The drone's tail must come off for transport. It ends in two carbon stubs, which plug into the ends of the two booms. Design the connector between boom tube and stub; 300 a year.

Measure from the mouth where the stub enters. Both tubes are 20 mm outside and 18 inside. The boom's tube is bonded in for good; the stub goes in and out by hand and must sit without play when fixed. It enters 35 mm and has a 5 mm cross hole 14 mm from the mouth. An electrical plug and socket inside the tubes mate as they meet. They fill the bore from 27 to 53 mm, so the way there must stay open at 18 mm, and the stub needs a definite stop. The plug's leads run out through the stub, 5 mm to one side of the cross hole's axis.

Air loads on the tail reach about 60 N a side, acting some 80 mm beyond the mouth, in any direction. One M4 x 30 screw and a hex key are all the crew should need. It sits in the open air.

The stub needs play to slide and none to fly, so the connector is a sleeve that a screw draws shut. Its stub end is bored 20.05 mm. Two opposite slits, 2.5 mm wide and 34 mm long, make two jaws.

The M4 screw crosses both jaws 14 mm from the mouth, clear in one and threaded in the other. It passes through the stub's 5 mm hole, so while it is in, the tail can't pull out even if the clamp loosens. But a plain screw, once loose, could turn right out in flight, so this one has a nylon locking patch, and is replaced once it turns in freely by hand.

At 35 mm a shoulder 1.5 mm long, bored to 18 mm, stops the stub and leaves the way open for the plug. Beyond it, 27.5 mm at 20.2 mm bore takes the boom's tube with room for glue.

Everything but slits, screw and spot face is round, so it is turned from 6061-T6 and anodised black. It is 30 mm across where the screw needs metal, with 5 mm of thread, and tapers to 23 mm at both ends. On the bare round the screw's flat-bottomed head, 7.6 mm across, would touch only along a line, with 0.5 mm of air at its sides; it would dent the metal and lose its grip. So the clear jaw has a spot face 9 mm across and 0.6 mm deep, and the screw's tip stands 0.6 mm out of the far jaw. The load at the mouth is 60 × 0.08 = 4.8 N·m.

The part in build123d (millimetres):

```python
"""Tail coupling. Bonded on the boom's tube, in a jig that sets its screw upright to match the stub's cross hole. The stub slides in to the shoulder, and the M4 screw,
which passes clear through the stub and is threaded in the far jaw, draws the slit shut on it. The screw has a nylon locking patch."""

from build123d import *

LINK = (20, 18)
COUPLING = (30, 64)
COUPLING_SCREW = -18
STUB_GRIP = 35
STUB_PLAY = 0.05
SHOULDER = 1.5
SLIT = 2.5
SPOT_FACE = (9, 0.6)  # flat seat for the screw's head: diameter and depth
ON = (Align.CENTER, Align.CENTER, Align.MIN)
UNDER = (Align.CENTER, Align.CENTER, Align.MAX)
ALONG_X = Rot(0, 90, 0)


def turned(profile):
    """A body of revolution about z in the piece being built, from (radius, z) corners."""
    with BuildSketch(Plane.XZ) as half:
        Polygon(*profile, align=None)
    revolve(half.sketch, Axis.Z)


LINK_SEAT = LINK[0] / 2 + 0.1
STUB_SEAT = (LINK[0] + STUB_PLAY) / 2
TAIL_COUPLING = [(STUB_SEAT + 0.5, 0), (11.5, 0), (COUPLING[0] / 2, 10), (COUPLING[0] / 2, 34), (11.5, COUPLING[1]), (LINK_SEAT + 0.5, COUPLING[1]),
                 (LINK_SEAT, COUPLING[1] - 0.5), (LINK_SEAT, STUB_GRIP + SHOULDER), (LINK[1] / 2, STUB_GRIP + SHOULDER), (LINK[1] / 2, STUB_GRIP),
                 (STUB_SEAT, STUB_GRIP), (STUB_SEAT, 0.5)]

with BuildPart() as coupling:
    turned(TAIL_COUPLING)
    with BuildSketch(Plane.XZ):
        SlotOverall(2 * (STUB_GRIP - 1), SLIT, rotation=90)
    extrude(amount=COUPLING[0], both=True, mode=Mode.SUBTRACT)
    with Locations(Pos(0, 0, COUPLING[1] / 2 + COUPLING_SCREW) * ALONG_X):
        Cylinder(2.1, COUPLING[0], align=ON, mode=Mode.SUBTRACT)
        Cylinder(2, COUPLING[0], align=UNDER, mode=Mode.SUBTRACT)
    with Locations(Pos(COUPLING[0] / 2 - SPOT_FACE[1], 0, COUPLING[1] / 2 + COUPLING_SCREW) * ALONG_X):
        Cylinder(SPOT_FACE[0] / 2, COUPLING[0], align=ON, mode=Mode.SUBTRACT)

result = coupling.part
```
